The front housing of a drone's tilting camera pod holds a thermal and a daylight camera and hangs between two brackets whose faces are 42 mm apart. With the tilt axis as datum (x along it, y rearward, z up), the lens rings are 25 mm across at z 14.5 and 16 mm at z −15.5, ending at y −31.6; the cameras' plate has its front face at y −10 and is clamped by four M2 screws from behind at (±14.4, 21.5) and (±14, −11), and a rear cover closes the housing at y 6. Glued bushes, 9 mm across with 0.85 mm flanges outside, carry it with 0.15 mm of play to each bracket, and stops engage bracket grooves 2 mm deep and 4.8 wide, 10 mm below the axis; each bush may see 50 N and a stop 20 N, the housing must pass a foot 28 mm behind the axis when it looks down, and 10,000 a year fly in dry weather.

The flanks follow from the brackets: 21 − 0.15 − 0.85 leaves them at x ±20. Downward the housing ends at z −26.5, so that it passes the foot by 1.5 mm when the cameras look down.

I mould it in PA6-GF30, stiff enough to keep the two bushes in line. The face is 2 mm thick at y −32, just ahead of the lens rings, with 0.25 mm of play round each. The side walls thin from 2.2 mm at the front to 1.8 at the open rear, which lets the core draw out. The roof falls only 0.3 mm, from z 30.3 at the brow to 30 at the rear, because the room under it has to widen: with a fall of 2.5 mm it would be 4.7 mm thick at the brow, and would sink and warp. So it is 2.5 mm thick at the brow, as at the chin, and with the face's top edge at z 29.3 it is 2 mm where it meets the face.

Four bosses grow from the side walls up to the cameras' plate and hold M2 inserts, and they are cored below the inserts against sink marks. That alone is not enough: the blocks that join them to the walls would leave 4 to 5 mm of solid nylon between core and flank, about twice the wall, and the flanks would sink there. So the flank outside each boss has a groove 3 mm wide and 2 mm deep, which leaves 2 to 3 mm over the core. It runs out through the face's bevel, so that no lump stays ahead of the brow, and ends 2 mm short of the cameras' plate, because the boss stops there and the wall behind it is itself only 2 mm thick. The flanks' slides form the grooves, with tongues that reach past the brow. The upper bosses sit too close to the housing's rounded corners to stand free on ribs. The stop pegs, 4 mm thick, are moulded on and stand 2.5 mm out, 1.5 of it in the grooves. Pegs and bush holes lie across the mould's opening, so two slides form the flanks.

The model, in CadQuery:

```python
"""Pod shell. Its mould parts at the brow; two slides form the flanks."""

import math
import cadquery as cq

DRAFT, RIB_DRAFT = 1, 0.6  # in degrees, of the flanks' grooves and the pins below the inserts, and of the bosses
SLOPE = math.tan(math.radians(DRAFT))
POD_W, POD_TOP, POD_BOTTOM = 40, 30.3, -26.5
POD_WALL, POD_RIM, POD_RISE = 2, (2.2, 1.8), 0.3  # the face's wall; the sides' at brow and seam; the chin's draft
POD_TOP_R, POD_BOTTOM_R, POD_FALL = 10, 16, 0.3
POD_FACE, POD_BROW, POD_BACK = -32, -26, 6
POD_BEVEL = (3.5, 1, 0.6)  # at the sides, top and bottom
THERMAL_Z = 14.5
THERMAL_RING = 25
DAY_Z = -15.5
DAY_RING = 16
CARRIER_Y = -10
POD_SCREWS = [(14.4, 21.5), (14, -11)]  # x and z, on either side
POD_BOSS_R = 2.9
GROOVE_W, GROOVE_DEEP, GROOVE_END = 3, 2, CARRIER_Y - 2  # in the flank outside each boss; behind the boss only the wall is left
INSERT_D, INSERT_L, LENS_PLAY = 3, 4, 0.5  # M2 inserts
STOP_R, STOP_D = 10, 4
BUSH_D = 9
BUSH_BOND = 0.2


def pod_section(y, side=0.0, top=0.0, bottom=0.0):
    """The pod's outline, drawn in at the sides, the top and the bottom."""
    w, low, high = POD_W / 2 - side, POD_BOTTOM + bottom, POD_TOP - top
    low_r, high_r = POD_BOTTOM_R - side * 0.6, POD_TOP_R - side * 0.3
    return (
        cq.Workplane("XZ", origin=(0, y, 0))
        .moveTo(low_r - w, low)
        .lineTo(w - low_r, low)
        .tangentArcPoint((w, low + low_r), relative=False)
        .lineTo(w, high - high_r)
        .tangentArcPoint((w - high_r, high), relative=False)
        .lineTo(high_r - w, high)
        .tangentArcPoint((-w, high - high_r), relative=False)
        .lineTo(-w, low + low_r)
        .tangentArcPoint((low_r - w, low), relative=False)
        .close()
        .val()
    )


def pod_inset(y, inset):
    """The outline of the pod's seam, drawn in all round."""
    return pod_section(y, inset, POD_FALL + inset, POD_RISE + inset)


def pod_hull():
    sections = [pod_section(POD_FACE, *POD_BEVEL), pod_section(POD_BROW), pod_inset(POD_BACK, 0)]
    return cq.Workplane(obj=cq.Solid.makeLoft(sections, True))


def pod_room():
    floor = pod_section(POD_FACE + POD_WALL, POD_BEVEL[0] + 1, POD_FALL + POD_RIM[0] + 0.2, POD_RISE + POD_RIM[0] + 0.1)
    sections = [floor, pod_inset(POD_BROW + 0.5, POD_RIM[0]), pod_inset(POD_BACK, POD_RIM[1])]
    return cq.Workplane(obj=cq.Solid.makeLoft(sections, True))


def pod_boss(x, z):
    """A boss for an insert, run into the wall."""
    r = POD_BOSS_R - 0.1
    inner, low, high = x - POD_BOSS_R, z - POD_BOSS_R, z + POD_BOSS_R
    return (
        cq.Workplane("ZX", origin=(0, POD_FACE, 0))
        .moveTo(low, w)
        .lineTo(low, inner + r)
        .tangentArcPoint((low + r, inner), relative=False)
        .lineTo(high - r, inner)
        .tangentArcPoint((high, inner + r), relative=False)
        .lineTo(high, w)
        .close()
        .extrude(long, taper=RIB_DRAFT)
    )


def pod_core(x, z):
    """The seat of an insert, and a thinner, tapered pin that cores out the boss below it."""
    seat, depth = INSERT_D / 2, CARRIER_Y - POD_FACE - POD_WALL
    return (
        cq.Workplane("XY")
        .polyline([
            (0, 0),
            (seat, 0),
            (seat, -INSERT_L - 0.5),
            (seat - 0.1, -INSERT_L - 0.5),
            (seat - 0.1 - depth * SLOPE, -depth),
            (0, -depth),
        ])
        .close()
        .revolve(360, (0, 0, 0), (0, 1, 0))
        .translate((x, CARRIER_Y, z))
    )


def flank_groove(z):
    """It thins the block between a boss's core and the flank, and runs out through the face's bevel."""
    return (
        cq.Workplane("ZY", origin=(POD_W / 2 + 1, 0, 0))
        .center(z, (POD_FACE + GROOVE_END) / 2)
        .rect(GROOVE_W, GROOVE_END - POD_FACE)
        .extrude(GROOVE_DEEP + 1, taper=DRAFT)
    )


w, long = POD_W / 2, CARRIER_Y - POD_FACE
room = pod_room()
for x, z in POD_SCREWS:  # bosses for the inserts, run into the wall and cored out
    boss = pod_boss(x, z)
    room = room.cut(boss).cut(boss.mirror("YZ"))

shell = pod_hull().cut(room)
for x, z in POD_SCREWS:
    for tool in (pod_core(x, z), flank_groove(z)):
        shell = shell.cut(tool).cut(tool.mirror("YZ"))

shell = shell.cut(cq.Workplane("YZ").circle((BUSH_D + BUSH_BOND) / 2).extrude(POD_W, both=True))

# end stop pegs
peg = cq.Workplane("YZ", origin=(w - 0.5, 0, -STOP_R)).circle(STOP_D / 2).extrude(3)
shell = shell.union(peg).union(peg.mirror("YZ"))

for z, ring in ((THERMAL_Z, THERMAL_RING), (DAY_Z, DAY_RING)):
    shell = (
        shell.copyWorkplane(cq.Workplane("XZ", origin=(0, POD_FACE, 0)))
        .pushPoints([(0, z)])
        .cskHole(ring + LENS_PLAY, ring + 1.5, 90, depth=POD_WALL + 0.1)
    )

result = shell
```
